This wheel takes the push of a 2.8 mm water jet, up to 3.3 N, and passes it to a gear train in the head of a wash brush; it runs free on a 6 mm steel shaft, between a collar and a thrust washer whose face is 17.1 mm ahead of the collar's, the datum. The jet passes 44 mm from the shaft, about 1 mm behind the datum, and nothing fixed comes nearer the shaft there than 51.9 mm; the wheel must drive a 34-tooth gear of module 0.8 in glass-filled PBT, on 20.4 mm centres and 0.2 to 6.2 mm ahead of the datum, and keep that gear's 11 mm hub, which ends at 6.8 mm, from sliding forward off its post. The gears reach 35 mm from the shaft and 7.8 mm behind the datum and should be shielded from the jet, at speeds up to 6,000 rev/min in cold water; 100,000 a year.

The gears sit inside the jet's circle, so I make the wheel a cup over them with the blades outside. The cup's 1.6 mm wall clears the gears by over 1.5 mm, and a ledge at its back closes the blades toward the gears.

Twenty-four leaning blades, 17 mm tall, reach almost 50 mm from the shaft and stay 2 mm clear of the fixed parts. They are open at the front, so the whole wheel is moulded in acetal with a straight pull.

Three spokes, 3.5 mm wide and 3 mm thick, join the cup to a hub with a 17-tooth pinion. The pinion is 8 mm wide, and end play takes only 0.2 mm off the mesh. At stall its teeth carry 145 / 6.8 = 21 N.

The bore is 6.2 mm, and the 16.7 mm hub leaves 0.4 mm of end play. A thin ring behind the spokes, 24 mm from the shaft, stops 0.6 mm short of the gear's hub and keeps it on its post.

The model, in CadQuery:

```python
"""Turbine. z runs forward along the shaft; the datum, the collar's face, lies at z = -20.2."""

from math import acos, cos, degrees, pi, radians, sin, tan
import cadquery as cq

DRAFT, FINE_DRAFT = 1, 0.5
END_PLAY = 0.2
BUSH_FLANGE_T = 1.5
THRUST_WASHER = (6.4, 12, 1.6)
CUP_R, CUP_BACK_R, CUP_WALL, LEDGE_R = 36, 39, 1.6, 46.5
CUP_FRONT, CUP_BACK, SPOKE_T, TURBINE_HUB_D = -9, -28, 3, 11
BLADES, BLADE_L, BLADE_T, BLADE_H, BLADE_LEAN, BLADE_ANGLE = 24, 14.5, 1.4, 17, 35, 10
SPOKES, SPOKE_W, SPOKE_ANGLE, SPOKE_BLEND, KEEPER_R, KEEPER_W = 3, 3.5, 13, 4, 24, 1.2
KEEPER_H = 0.8
MODULE = 0.8
PINION = 17
BACKLASH = 0.2
PRESSURE_ANGLE = 20
ADDENDUM, DEDENDUM = 1.15, 1.4  # modules: long teeth stay in mesh through the bearings' play
PINION_W = 8
SHAFT_D = 6
SPOKE_Z = CUP_FRONT - SPOKE_T
WASHER_Z = -BUSH_FLANGE_T - THRUST_WASHER[2]  # the thrust washer's rear face


def slope(angle):
    return tan(radians(angle))


def polar(radius, angle):
    return radius * cos(radians(angle)), radius * sin(radians(angle))


def turned(*profile):
    """The solid of revolution of (radius, z) corners."""
    return cq.Workplane("XZ").polyline(profile).close().revolve(360, (0, 0), (0, 1))


def boss(d, foot, end, draft=FINE_DRAFT):
    """A round boss or core pin, d across at its foot, that narrows toward its end."""
    return turned((0, foot), (d / 2, foot), (d / 2 - abs(end - foot) * slope(draft), end), (0, end))


def gear(teeth, width):
    """Involute gear with a tooth on +x, standing on z = 0."""
    pitch_r = MODULE * teeth / 2
    base_r, root_r = pitch_r * cos(radians(PRESSURE_ANGLE)), pitch_r - DEDENDUM * MODULE
    involute = lambda r: tan(acos(base_r / r)) - acos(base_r / r)
    half = lambda r: degrees((pi * MODULE - BACKLASH) / 4 / pitch_r + involute(pitch_r) - involute(r))
    flank = [polar(r, half(r)) for r in (base_r, pitch_r, pitch_r + ADDENDUM * MODULE)]
    foot = polar(root_r - MODULE / 2, half(base_r) + 1)
    other_flank = [(x, -y) for x, y in reversed(flank)]
    tooth = (
        cq.Workplane("XY")
        .moveTo(root_r - MODULE, 0)
        .lineTo(*foot)
        .lineTo(*flank[0])
        .threePointArc(flank[1], flank[2])
        .lineTo(*other_flank[0])
        .threePointArc(other_flank[1], other_flank[2])
        .lineTo(foot[0], -foot[1])
        .close()
        .extrude(width)
        .val()
    )
    ring = cq.Workplane("XY").polarArray(0, 0, 360, teeth).eachpoint(lambda loc: tooth.moved(loc))
    return cq.Workplane("XY").circle(root_r).extrude(width).union(ring)


blade = (
    cq.Workplane("XY", origin=(0, 0, CUP_BACK))
    .rect(BLADE_L, BLADE_T, centered=(False, True))
    .extrude(BLADE_H, taper=FINE_DRAFT)
    .rotate((0, 0, 0), (0, 0, 1), -BLADE_LEAN)
    .val()
)
blades = (
    cq.Workplane("XY")
    .polarArray(CUP_R + 1, BLADE_ANGLE, 360, BLADES)
    .eachpoint(lambda loc: blade.moved(loc))
)

cup = turned((0, CUP_FRONT), (CUP_R + CUP_WALL, CUP_FRONT), (CUP_BACK_R + CUP_WALL, CUP_BACK + CUP_WALL),
             (LEDGE_R, CUP_BACK + CUP_WALL), (LEDGE_R, CUP_BACK), (0, CUP_BACK))
cavity = turned((0, SPOKE_Z), (CUP_R + 0.4, SPOKE_Z), (CUP_BACK_R, CUP_BACK), (0, CUP_BACK))

window_sketch = (
    cq.Sketch()
    .circle(CUP_R)
    .parray(LEDGE_R / 2, 0, 360, SPOKES)
    .rect(LEDGE_R, SPOKE_W, mode="s")
    .reset()
    .vertices()
    .filter(lambda v: v.Center().Length > KEEPER_R)
    .fillet(SPOKE_BLEND)
    .reset()
    .circle(MODULE * (PINION / 2 + 1.5), mode="s")
)
windows = (
    cq.Workplane("XY", origin=(0, 0, SPOKE_Z))
    .placeSketch(window_sketch)
    .extrude(SPOKE_T)
    .rotate((0, 0, 0), (0, 0, 1), SPOKE_ANGLE)
)

# this ring keeps the double gear on its post, clear of the spokes
keeper = (
    cq.Workplane("XY", origin=(0, 0, CUP_FRONT))
    .circle(KEEPER_R + KEEPER_W / 2)
    .circle(KEEPER_R - KEEPER_W / 2)
    .extrude(-SPOKE_T - KEEPER_H)
)

bore = (
    cq.Workplane("XY", origin=(0, 0, CUP_BACK))
    .circle((SHAFT_D + END_PLAY) / 2)
    .extrude(-CUP_BACK)
)

result = (
    cup.union(blades)
    .cut(cavity)
    .cut(windows)
    .union(keeper)
    .union(gear(PINION, PINION_W).translate((0, 0, SPOKE_Z - PINION_W)))
    .union(boss(TURBINE_HUB_D, CUP_FRONT, WASHER_Z - END_PLAY, DRAFT))
    .cut(bore)
)
```
